On a switchgear drawer, the breaker's handle sits on the door and its shaft comes from behind. We need the part that keeps the door shut while the breaker is on. The shaft is 8 mm square and passes a 36 mm hole in the door. It carries a cross pin, 3 mm thick and 30 long, whose centre lies 5 mm in front of the door sheet's back face. The pin is level with the breaker off and upright with it on. The part sits against that back face, behind a handle base 76 mm square. Two M4 screws hold the base, at 29 left and 29 below the shaft and at 29 right and 29 above; they reach 5 mm past the back face. A hard pull on the door comes to about 320 N at the pin. Yearly need: 3,600, for indoor use.

The pin itself can be the lock if the opening behind it has the right shape. A 15 mm round hole clears the turning shaft, which is 11.3 mm across its corners. A level slot, 34 x 6, lets the pin through only when the breaker is off; its 2 mm at each end allow for the door's swing. With the pin upright, 7.5 mm of it on each side catches the plate.

The plate is 72 mm square, so it hides behind the handle base and takes in both its screws. They hold it in two tapped M4 holes, so no nuts or further fasteners are needed. The pin pushes the plate away from the door, so the screws carry the pull, about 160 N each. A thickness of 4 mm gives them nearly six threads and lets their tips just come through.

It is a flat part in S235, laser-cut, then drilled and tapped, tumbled and zinc plated.

The model, in OpenSCAD:

```openscad
// Keyhole plate. Behind the handle: the shaft's cross pin passes it only with the breaker open, so a closed breaker holds the door shut.

$fn = 96;

THICK = 4;
HANDLE_BASE = 76;
HANDLE_SCREWS = [[-29, -29], [29, 29]];
SMALL_THREAD = 4;
CROSS_PIN = 30;

module rects(w, h, r = 0) {
    offset(r = r) square([w - 2 * r, h - 2 * r], center = true);
}

module discs(d, points = [[0, 0]]) {
    for (p = points) translate(p) circle(d = d);
}

// Extrudes a profile drawn in (x, z) from the plane at y towards +y.
module on_y(y, thick) {
    translate([0, y + thick, 0]) rotate([90, 0, 0]) linear_extrude(thick) children();
}

module plate() {
    on_y(0, THICK) difference() {
        rects(HANDLE_BASE - 4, HANDLE_BASE - 4, r = 4);
        discs(15);
        discs(SMALL_THREAD, HANDLE_SCREWS);
        rects(CROSS_PIN + 4, 6);
    }
}

plate();
```
